- Ties two tubes at right angles, at a corner of the frame that carries a drone's camera.
- Datum: the point where the tube axes meet, in one plane. Both tubes are 25 mm.
- One tube runs through along y. The other lies along x and stops 13 mm short of the datum.
- Clamps fit anywhere on the tubes: 29 mm high, with two M3 screws 32 mm apart, one each side of the tube, in posts 6.5 mm in diameter.
- This part lies on the clamps' top faces, under the screw heads. A second plate below holds the nuts.
- The camera's weight on the arm bends the corner by about 1 N·m.
- 600 a year.

Three clamps make the joint: two on the through tube, 32 mm apart, and one on the tube that butts against it. Two are needed on the first to resist the arm's bending; over 32 mm, 1 N·m becomes only about 31 N at each.

That is light work for 2 mm phenolic laminate, routed from sheet, since the clamps and the lower plate make a deep box with it.

Placing the through tube's clamps at y ±16 puts their four screws on a 32 mm square. The third clamp's screws are at x = 24 mm, 8 mm from the nearest ones, so neighbouring posts clear each other by 1.5 mm. All six holes are 3.2 mm and lie 4.5 mm from the edge. The result is a plate of 49 × 41 mm with rounded corners, slightly waisted on three sides.

The part in CadQuery (millimetres):

```python
"""Corner plate. x and y are measured from the datum; z = 0 is the plate's underside, 14.5 mm above the tube axes."""

import cadquery as cq

PLATE = 2
M3_CLEAR = 3.2
EDGE = 4.5  # from a screw's centre to the plate's edge
CLAMP_PITCH = 32
CLAMP_STEP = 8  # between two clamps that stand side by side


def grid(dx, dy, at=(0, 0)):
    """The corners of a rectangle."""
    return [(at[0] + i * dx / 2, at[1] + j * dy / 2) for i in (-1, 1) for j in (-1, 1)]


def pairs(stations, pitch=CLAMP_PITCH):
    """The two screws of a clamp at each station along x."""
    return [(x, side * pitch / 2) for x in stations for side in (-1, 1)]


TEE_CLAMPS = (CLAMP_PITCH / 2 + CLAMP_STEP, CLAMP_PITCH / 2 + 2 * CLAMP_STEP)  # on a tube that butts against another
CORNER_SCREWS = grid(CLAMP_PITCH, CLAMP_PITCH) + pairs(TEE_CLAMPS[:1])
screws = CORNER_SCREWS

x0, x1 = -CLAMP_PITCH / 2 - EDGE, max(x for x, _ in screws) + EDGE
plate = (
    cq.Workplane("XY")
    .box(x1 - x0, CLAMP_PITCH + 2 * EDGE, PLATE, centered=(True, True, False))
    .edges("|Z")
    .fillet(EDGE)
    .translate(((x0 + x1) / 2, 0, 0))
)
waists = cq.Workplane("XY").polarArray(CLAMP_PITCH / 2 + 26, 90, 180, 3).circle(48 / 2).extrude(PLATE)  # waisted edges
holes = cq.Workplane("XY").pushPoints(screws).circle(M3_CLEAR / 2).extrude(PLATE)

result = plate.cut(waists).cut(holes)
```
